Two of these, one per pole, share a drone's battery current among its four arms. Datum: the bar's middle; x along it.

1. Battery lead at x = 17: an M8 lug with a palm 17 mm wide.
2. Arm leads at x = −67, −37, 52 and 82: M6 lugs with palms 12 mm wide.
3. Supports under x = ±96, each with a 4.2 mm screw.
4. Current: about 300 A in hover and 660 A for short peaks, at 67 V, shared equally by the four arm leads.
5. The second bar lies 26 mm away, centre to centre, turned end for end. A dropped tool or loose strand must not bridge them.
6. The sealed box around them is 220 mm wide inside. There is no access under the bars for nuts.
7. 1,000 a year.

Current enters near the middle and splits, so no section carries more than half of it. A copper bar of 20 × 6.35 mm has 76 mm² left beside the M8 hole: 2 A/mm² in hover and 4.3 at the peak, so it stays cool.

Nuts can't be reached, so the lugs' screws go into threads in the bar. That is what asks for 6.35 mm of thickness: five turns of M8 and six of M6. The 20 mm width takes the largest palm and leaves 6 mm between the bars.

The bar is 206 mm long, with plain 5 mm holes for its supports. The outline is flat, so it is laser cut, then tapped. Epoxy powder insulates everything but the lug pads. That alone doesn't keep a dropped tool from bridging the bars: the lugs' palms and screw heads would stay bare, and the nearest screws of opposite poles are 15 mm apart along the bars and 26 mm across, so 30 mm in all, which a spanner spans. Every lug therefore gets a soft PVC boot over its palm and screw, to suit the 17 and 12 mm palms. It is slid on the lead before the lug is crimped, and pulled over the screw once that is tight. Its walls are at most 1.5 mm thick, since the other pole's leads pass 4 mm from the palms. At x = −67 the screw also holds the power module's tap, so that boot is cut to fit closely round it: an insulated fuse 12 mm thick on the plus bar, a thin lead on the minus bar. The battery stays unplugged while any boot is off. The model doesn't have these boots, so they must be ordered besides: two for the 17 mm palms and eight for the 12 mm palms of each drone. One part serves both poles, since turning it end for end staggers the leads.

CAD program (CadQuery, mm):

```python
"""Busbar. Insulated with epoxy powder, but for the pads of its lugs; a boot, which isn't drawn, covers each lug and its screw."""

import cadquery as cq

PLATE = 6.35
BAR_SIZE = (206, 20)
BAR_TAPS = (-67, -37, 17, 52, 82)
BAR_FEET = (-96, 96)
HEAVY_LEAD = 14.5
ARM_LEAD = 7.5
LUG_PALMS = {HEAVY_LEAD: (17, 4, 8), ARM_LEAD: (12, 2, 6)}

LUGS = [(x, HEAVY_LEAD if x == BAR_TAPS[2] else ARM_LEAD) for x in BAR_TAPS]  # place, and the lead's diameter

bar = cq.Workplane("XY").rect(*BAR_SIZE).extrude(PLATE).edges("|Z").fillet(3)
for x, lead in LUGS:
    bar = bar.faces(">Z").workplane(origin=(x, 0, 0)).hole(LUG_PALMS[lead][2])
bar = bar.faces(">Z").workplane(origin=(0, 0, 0)).pushPoints([(x, 0) for x in BAR_FEET]).hole(5)

result = bar
```
